Cover the encoder at the back of a 25 mm motor. Measure from the motor's rear face.

A plastic ring on the motor, 22.4 mm outside and 3.2 mm high, is there to centre the part. Inside sits a round circuit board, 21.6 mm across, its rear face at 7.9 mm. A ten-core ribbon, 0.9 mm thick and 12.3 mm wide, lies soldered on that face and leaves sideways. Below the ribbon a tongue of the motor's rear cover, 13.2 mm wide and 8.0 mm high, stands flush with the motor's outside.

A tug on the ribbon must not reach its solder joints. Keep dust and fingers off the board. The motor gets warm, and the air around it is up to 40 °C. The bay allows 30 mm across and 22.9 mm of depth here. Plan for 20,000 a year.

The cap carries no load except the ribbon's clamping, so a thin moulded cup is enough. PBT-GF30 is stiff and tolerates the motor's warmth.

It is 25 mm across at the rim, flush with the motor, and 10.5 mm deep. Walls and end are 1.2 mm thick. The 22.6 mm bore fits over the ring with 0.1 mm all round, and a 0.3 mm chamfer leads it on. With 1° of draft, the bore still clears the board by about 0.35 mm. The end wall's inside lies at 9.3 mm, 0.5 mm beyond the ribbon.

A notch in the side, 13.5 mm wide, drops over the tongue with 0.15 mm on each side. It is 8.7 mm high, so 0.7 mm remains above the tongue for the 0.9 mm ribbon. Closing the cap squeezes the ribbon there and takes any tug before the solder does. The squeezed ribbon also pushes the cap off, and the loose fit on the ring can't hold it. So the cap is glued to the ring, and held down on the motor until the glue has set.

Left open, the notch lets dust in: through the 0.15 mm slits beside the tongue, and through a gap of about 0.6 by 0.7 mm at each edge of the ribbon. So once the cap is on, a bead of epoxy paste closes them, laid up each side of the tongue and past the ribbon's edge to the top of the notch. It is 1.5 mm wide, twice the widest gap, and too thick to run inside. Silicone won't do, as its vapour wears a motor's brushes.

The rear edge is rounded to 0.8 mm.

The part in CadQuery (millimetres):

```python
"""Encoder cap."""

import math
import cadquery as cq

LEAD_IN = 0.3
MOTOR_D = 25
CAP_L, CAP_EDGE, DRAFT = 10.5, 0.8, 1
CAP_WALL = 1.2
TONGUE_W = 13.2
TONGUE_PLAY = 0.15  # closed with epoxy paste once the cap is on, as are the gaps beside the ribbon
BOARD_T = 1
BOARD_RISE = 6.9
RIBBON_T = 0.9
RIBBON_SQUEEZE = 0.2
CAP_BORE = MOTOR_D - 2 * CAP_WALL
BOARD_BACK = BOARD_RISE + BOARD_T
TONGUE_L = BOARD_BACK + RIBBON_SQUEEZE / 2


def drafted(d, length):
    """The narrow diameter of a moulded round feature that is d across at its wide end."""
    return d - 2 * length * math.tan(math.radians(DRAFT))


bore_l = CAP_L - CAP_WALL

cap = (
    cq.Workplane("XZ")
    .polyline([
        (0, CAP_L),
        (drafted(MOTOR_D, CAP_L) / 2, CAP_L),
        (MOTOR_D / 2, 0),
        (CAP_BORE / 2, 0),
        (drafted(CAP_BORE, bore_l) / 2, bore_l),
        (0, bore_l),
    ])
    .close()
    .revolve(360, (0, 0), (0, 1))
)
cap = cap.edges(">Z").fillet(CAP_EDGE)
cap = cap.faces("<Z").edges(cq.selectors.RadiusNthSelector(0)).chamfer(LEAD_IN)

tongue_slot = (
    cq.Workplane("XY", origin=(0, -MOTOR_D, 0))
    .box(TONGUE_W + 2 * TONGUE_PLAY, MOTOR_D, TONGUE_L + RIBBON_T - RIBBON_SQUEEZE, centered=(True, False, False))
)

result = cap.cut(tongue_slot)
```
